On the right flank of a walking toy, this link guides the top of the leg through a 42 degree swing, 45 times a minute. Outward distances are from the toy's middle plane. It pivots on a 4.4 mm post that stands on a face at 12.0 and has snap barbs from 19.4. At 12.5 mm from the post it holds the leg's 2.6 mm pin, which runs from a shoulder at 18.0 to 20.9; the leg's own link swings between 14.8 and 18.0, and a 3.9 mm boss on the pin's axis reaches from it inward to 11.7. The right half of the toy's jaw also rides on this piece. Its cheek lies between 14.9 and 18.0, reaches 7.0 mm from the post's axis and has an open fork 7 mm wide. The jaw turns independently and must not slide off outward. The leg pulls or pushes with about 2.4 N when the drive is blocked in mid-swing, and with more near the ends of the swing. 200,000 are made a year.

Two neighbours occupy the same layer, the jaw near the post and the leg's link near the pin. The lever therefore has to change layers between them. It leaves the hub under the jaw's cheek, below 14.6, steps outward just beyond 7.1 mm from the axis, and ends as a plate from 18.3 to 19.6 over the leg's link. The plate's 2.8 mm eye takes the pin.

The hub is about 6.6 mm across, so the jaw's fork turns on it freely. Its 4.6 mm bore runs on the post, and its outer end at 19.2 sits just under the barbs.

A flange 8.6 mm across, starting at 18.2, overlaps the fork by 0.8 mm a side and holds the jaw on. It covers only the half away from the lever. A full flange would trap the mould, while half of one lets it open straight, with a stepped parting line.

Beside the eye the plate keeps about 1 mm each way, so 2.4 N over 2 × 1 × 1.3 mm² is about 1 MPa. The web under the cheek works harder. It is 5.7 mm wide and 2.3 mm thick where the lever steps outward, and a pull along the lever acts 5.5 mm outside its middle: 2.4 × 5.5 N mm over 5.7 × 2.3² / 6 mm³ is about 2.6 MPa. Smoky ABS has room for many times that near the ends of the swing, and injection moulding gives the steps without further work.

The model, in FreeCAD:

```python
"""Rocker. The origin is on the post's axis, in the toy's middle plane; the lever lies along +X.

It is drawn with +Z outward, then mirrored for the right flank: in the result, outward is -Z.
"""

import math
import FreeCAD as App
import Part
from FreeCAD import Vector

DRAFT, FINE_DRAFT = 1, 0.6  # on walls; on posts, bosses and bores
PLAY = 0.2  # across a moulded pivot
LEAD_IN = 0.3
CRUSH = 0.14
ROCKER = 12.5
AXLE = (0, 0)
JAW_POST_D = 4.4
UPPER_PIN_D = 2.6
JAW_Z, JAW_HUB_D, JAW_HUB_Z = 18, 6.6, (12.3, 19.2)
ROCKER_FLANGE_D = 8.6  # keeps the right half's fork on the hub
LEVER = [(0, -3.3), (ROCKER + 2.5, -2.4, 2.4), (ROCKER + 2.5, 2.4, 2.4), (0, 3.3)]
LEVER_Z, LEVER_EYE_Z = (12.3, 19.6), 18.3
LEVER_STEP = (7.1, 14.6)  # radius and z of the step beside the jaw
LEVER_RELIEF = [(7.6, -3.6), (17, -3.6), (17, 3.6), (9.7, 3.6), (9.7, 0.9, 1)]  # the leg's link swings in here


def outline(points, z=0, inset=0):
    """A wire with rounded corners at height z, set in by one amount."""
    count = len(points)
    spots = [Vector(p[0], p[1], z) for p in points]
    ways = [(spots[(k + 1) % count] - spots[k]).normalize() for k in range(count)]
    sines = [ways[k - 1].cross(ways[k]).z for k in range(count)]
    spots = [spots[k] + (ways[k] - ways[k - 1]) * (inset / sines[k]) for k in range(count)]
    halves = [ways[k - 1].getAngle(ways[k]) / 2 for k in range(count)]
    radii = [p[2] - math.copysign(1, sines[k]) * inset if p[2:] else 0 for k, p in enumerate(points)]
    runs = [r * math.tan(h) for r, h in zip(radii, halves)]
    edges = []
    for k in range(count):
        start, end, after = spots[k] - ways[k - 1] * runs[k], spots[k] + ways[k] * runs[k], (k + 1) % count
        if runs[k]:
            middle = spots[k] + (ways[k] - ways[k - 1]).normalize() * (runs[k] * math.tan(halves[k] / 2))
            edges.append(Part.Arc(start, middle, end).toShape())
        edges.append(Part.LineSegment(end, spots[after] - ways[k] * runs[after]).toShape())
    return Part.Wire(edges)


def circle(at, d, z):
    return Part.Wire([Part.Circle(Vector(*at, z), Vector(0, 0, 1), d / 2).toShape()])


def lean(height, draft=DRAFT):
    return abs(height) * math.tan(math.radians(draft))


def pad(points, z0, z1, draft=DRAFT, bevel=0):
    """An extrusion that narrows from z0 to z1 by its draft, with a bevel round its end."""
    levels = [(z0, 0), (z1 - math.copysign(bevel, z1 - z0), lean(z1 - z0, draft))]
    if bevel:
        levels.append((z1, levels[1][1] + bevel))
    return Part.makeLoft([outline(points, z, by) for z, by in levels], True, True)


def boss(at, d, z0, z1, draft=0, bevel=0):
    """The same for a round boss, pin or hole."""
    levels = [(z0, d), (z1 - math.copysign(bevel, z1 - z0), d - 2 * lean(z1 - z0, draft))]
    if bevel:
        levels.append((z1, levels[1][1] - 2 * bevel))
    return Part.makeLoft([circle(at, across, z) for z, across in levels], True, True)


def countersink(at, d, z, inward):
    """The lead-in of a round mouth at z; inward is the way, along Z, that the hole runs."""
    return Part.makeLoft([circle(at, d + 2 * LEAD_IN, z), circle(at, d - CRUSH, z + inward * (LEAD_IN + CRUSH / 2))], True, True)


def lever():
    """Cranked out over the leg's link; it lies along +X."""
    (inner, outer), (step_r, step_z) = LEVER_Z, LEVER_STEP
    arm = pad(LEVER, inner, outer, bevel=0.3)
    arm = arm.cut(boss(AXLE, 2 * step_r, step_z, outer, draft=-DRAFT))
    arm = arm.cut(pad(LEVER_RELIEF, LEVER_EYE_Z, inner, draft=-DRAFT))
    arm = arm.cut(boss((ROCKER, 0), UPPER_PIN_D + PLAY, LEVER_EYE_Z, outer))
    arm = arm.cut(countersink((ROCKER, 0), UPPER_PIN_D + PLAY, LEVER_EYE_Z, 1))
    return arm.removeSplitter()


arm = lever()
lever_side = Part.makeBox(20, 40, 40, Vector(0, -20, 0))
hub = boss(AXLE, JAW_HUB_D + 0.1, *JAW_HUB_Z, draft=FINE_DRAFT).common(lever_side)

# Half a flange, on the side away from the lever, so that the mould opens straight
rocker = boss(AXLE, ROCKER_FLANGE_D, JAW_Z + PLAY, JAW_HUB_Z[1], bevel=0.3)
rocker = rocker.fuse(boss(AXLE, JAW_HUB_D + 0.1, JAW_Z + PLAY, JAW_HUB_Z[0], draft=FINE_DRAFT))
rocker = rocker.cut(lever_side)
rocker = rocker.fuse(hub).removeSplitter()
rocker = rocker.fuse(arm).removeSplitter()
rocker = rocker.cut(boss(AXLE, JAW_POST_D + PLAY, *JAW_HUB_Z, draft=FINE_DRAFT))
rocker = rocker.cut(countersink(AXLE, JAW_POST_D + PLAY, JAW_HUB_Z[0], 1)).removeSplitter()

result = rocker.mirror(Vector(0, 0, 0), Vector(0, 0, 1))
Part.show(result)
```
